Seven clamps hold a corrugated conduit along a robot arm. Each has a foot, which is screwed to a plate or a casting, and this cap, which closes over the conduit. That makes 8,400 caps a year.

The datum is the conduit's axis, on which cap and foot part.
- Conduit: 62 outside, 56.6 at the root of the corrugations, pitch 6.5.
- Foot: two columns end at the parting plane, 44 mm to each side of the axis, with 6.4 holes for M6 cap screws. The screws come from the cap's side and on five of the seven are 60 long; 48 of that lies below the plane.
- The conduit must not creep lengthwise under a pull of 320 N, the most that the retractor's spring gives.
- It must open with one key when a conduit is changed.
- Spatter, oil and cooling water reach it.

Friction on a smooth plastic conduit can't be relied on, so the cap locks into the corrugations. Its two end walls are ribs 39 mm apart, exactly six pitches, and reach 2.7 mm down to the root. If one half-rib takes the whole 320 N, it bears on about 250 mm² with 1.3 MPa.

Between the ribs the cap is a half shell of 40 mm outer radius with a 3 mm wall, clear of the conduit. The end faces slope, so the part leaves the mould without slides.

An ear on each side takes a screw. It is 12 high, which suits the 60 mm screws, and its 6.4 mm hole lines up with the foot's column. The head passes the shell by under 1 mm, so the clamp stays narrow.

At 8,400 a year a mould pays. I choose PA6-GF30 for stiffness under the screw heads.

CAD program (OpenSCAD, mm):

```openscad
// Seat cap.

$fn = 192;
eps = 0.01;

SEAT_SPAN = 44;
SEAT_R = 42;
SEAT_EAR = 12;
CORRUGATION_D = 56.6;  // the conduit's root
CORRUGATION = 6.5;     // and pitch
RIB_R = CORRUGATION_D / 2 - 0.03;
SEAT_RIB = 3 * CORRUGATION;

screw_d = 6.4;
outer = screw_d / 2 + 2.6;

// A drum along X with conical ends: x is half its length at the rim, tip at the axis.
module drum(radius, x, tip, fillet_r, arc = 360) {
    rotate([90, 0, 90])
        rotate_extrude(angle = arc)
            intersection() {
                translate([0, -tip - 1]) square([radius + 1, 2 * tip + 2]);
                offset(r = fillet_r) offset(delta = -fillet_r)
                    polygon([
                        [0, -tip], [radius, -x], [radius, x],
                        [0, tip], [-radius, x], [-radius, -x]
                    ]);
            }
}

// What the mould's core fills.
module shell_room() {
    drum(SEAT_R - 5, SEAT_RIB - 2.1, SEAT_RIB + 1.6, 3);
    rotate([90, 0, 90])
        cylinder(r = RIB_R, h = 2 * (SEAT_RIB + 6.5), center = true);
}

module seat_cap() {
    difference() {
        union() {
            drum(SEAT_R - 2, SEAT_RIB + 0.5, SEAT_RIB + 4.5, 6, arc = 180);
            for (side = [-1, 1])
                translate([0, side * SEAT_SPAN, 0])
                    cylinder(r1 = outer + 0.012 * SEAT_EAR, r2 = outer, h = SEAT_EAR);
        }
        shell_room();
        for (side = [-1, 1])
            translate([0, side * SEAT_SPAN, -eps])
                cylinder(r1 = screw_d / 2, r2 = screw_d / 2 + 0.01 * SEAT_EAR, h = SEAT_EAR + 2 * eps);
    }
}

seat_cap();
```
